Where a coil leaves its slot in a motor's stack, its wires slope outward beneath the coil heads of another phase, and the two must not touch; 480,000 pieces are needed a year for this. With heights taken from the stack's end face and radii from the motor's axis, the face to be covered rises from 3 mm at radius 62.5, where the slot's lining ends, to 9.1 mm at radius 78.2, just under the edge of a separator strip at 9.5 mm. The wires are 3.8 mm wide at the foot and 9 mm at the top, the next coil side may lie only 10° away, and the place reaches 155 °C.

The wires' sloping face is flat, so a flat piece of film covers it: 0.25 mm DMD, a PET laminate for 155 °C, die-cut with no forming. It is cut apart from the separator strip, because a strip with folded tongues can't be curled.

Its length is that of the slope, √(15.7² + 6.1²) = 16.8 mm, from the lining's end to under the strip's edge.

It spans 8.2 degrees about the motor's axis, which makes it 9.0 mm wide at the foot and 11.2 at the top. It thus stands past the wires by 2.6 mm a side below and 1.1 above, and still leaves 1.8 degrees to a neighbour on the next slot. The corners are rounded 0.5 mm so that they don't catch on the wires as it is slid in.

The model, in CadQuery:

```python
"""U separator tongue. Drawn flat: origin in the middle of its foot edge, X up the slope, Z away from the wires it covers."""

from math import hypot, radians, tan
import cadquery as cq

FILM_T, LINER_CUFF = 0.25, 3
TIER_R = 63
TIER_W = 7
COIL_FOOT, COIL_NECK, NECK_TOP = ((62.5, 1.9), (79, 2.7)), (9, 5.6), 9.1  # a coil's side slopes from the slot into its own tier, below the heads
TONGUE_ARC = 8.2  # of the film that lies on each such slope
TIER_PITCH = TIER_W + FILM_T


def lean(length, angle):
    """How far a line at this angle strays sideways over a length; here, half the tongue's width at a radius."""
    return length * tan(radians(angle))


def tier_middle(tier):
    return TIER_R + tier * TIER_PITCH + TIER_W / 2


def coil_neck(tier):
    """(radius, half width) of a coil side's inner and outer face, where it has reached its tier."""
    return [(tier_middle(tier) + way * COIL_NECK[1] / 2, COIL_NECK[0] / 2) for way in (-1, 1)]


def tongue_slope(tier, outer):
    """(radius, height above the iron) of both ends of a coil side's slope."""
    return (COIL_FOOT[outer][0], LINER_CUFF), (coil_neck(tier)[outer][0], NECK_TOP)


def tongue_corners(tier, outer):
    (r0, h0), (r1, h1) = tongue_slope(tier, outer)
    length, foot, top = hypot(r1 - r0, h1 - h0), lean(r0, TONGUE_ARC / 2), lean(r1, TONGUE_ARC / 2)
    return [(0, -foot), (length, -top), (length, top), (0, foot)]


def make_separator_tongue(tier, outer):
    """Carries a separator on from under its edge down to a liner's cuff. It is cut apart from the strip, which can't be curled with its tongues folded"""
    return (
        cq.Workplane("XY")
        .polyline(tongue_corners(tier, outer))
        .close()
        .extrude(FILM_T)
        .edges("|Z")
        .fillet(0.5)
    )


u_tongue = make_separator_tongue(2, 0)  # tier, and its inner (0) or outer (1) slope

result = u_tongue
```
